Thirty times a year we need the piece that holds down one side of a survey boat's pod cover, right where a 14 mm mast stands in the way. Take the mast's axis at the top of its bracket as the datum: the cover's rim begins 11 mm inboard, its ledge lies 16.8 mm up, and the wall above the ledge starts 21.5 mm inboard. The bracket has an M4 thread 24 mm ahead of the mast. The cover pushes up with 45 N. A user with wet hands must free it without tools, without lifting out the mast and without loose pieces to drop.

The mast can't move, so the latch slides round it. I cut two slots with the same 10.5 mm of travel: one 14.5 mm wide for the mast, one 4.5 mm wide for a thumb screw. Slackened, the piece slides outboard until its lip is 0.5 mm clear of the rim, and it stays on its screw.

The body stands on the bracket and rises to the ledge, 16.8 mm up. From there a lip 4 mm thick reaches to 21 mm from the mast's axis, just short of the wall. With all 45 N at its tip, the lip's root sees 45 × 10.6 = 480 N mm. Less the slots, 37 mm of its 56 mm length is left there, so the stress is about 5 MPa, low for PA12.

It is sintered with the mast's slot upright, in white. Chamfered top edges are kind to wet fingers.

The part in OpenSCAD (millimetres):

```openscad
// Latch collar. It draws the cover's ledge down; with its screw slackened it slides outboard, round the mast.

$fn = 96;
eps = 0.01;

CLEAR_M4 = 4.5;  // clearance hole
LEG_Z = 328;
SOCKET_H = 23;
FRAME_T = 1.2;
PLATE_Z = LEG_Z + SOCKET_H / 2;
FRAME_TOP = PLATE_Z + FRAME_T;
POD_W = 150;
COVER_Z = FRAME_TOP + 0.1;  // the skirt's trimmed edge stops on the frame, which limits the gasket's squeeze and the cover's rocking
RIM_R = 30;
RIM_H = 14;
LATCH_LIP_X = 95;
LATCH_TRAVEL = 10.5;
MAST_AT = [-116, 24];
MAST_D = 14;
BRACKET_TOP = 338;
COLLAR_Y = [-8, 48];
COLLAR_LIP = 4;
COLLAR_SCREW_Y = 0;

RIM_OUT = POD_W / 2 + RIM_R + 0.6;
LEDGE_Z = COVER_Z + RIM_H;

out = -RIM_OUT - MAST_AT[0];
lip = -LATCH_LIP_X - MAST_AT[0];
ledge = LEDGE_Z - BRACKET_TOP;

module bar(a, b, width) {
    hull()
        for (p = [a, b])
            translate(p) circle(d = width);
}

module collar() {
    difference() {
        translate([0, COLLAR_Y[1] - MAST_AT[1], 0])
            rotate([90, 0, 0])
                linear_extrude(COLLAR_Y[1] - COLLAR_Y[0])
                    polygon([
                        [-out, 0], [out, 0], [out, ledge], [lip, ledge],
                        [lip, ledge + COLLAR_LIP - 1], [lip - 1, ledge + COLLAR_LIP],
                        [2 - out, ledge + COLLAR_LIP], [-out, ledge + COLLAR_LIP - 2]
                    ]);

        translate([0, 0, -eps])
            linear_extrude(ledge + COLLAR_LIP + 2 * eps)
                for (s = [[0, MAST_D + 0.5], [COLLAR_SCREW_Y - MAST_AT[1], CLEAR_M4]])
                    bar([0, s[0]], [LATCH_TRAVEL, s[0]], s[1]);
    }
}

collar();
```
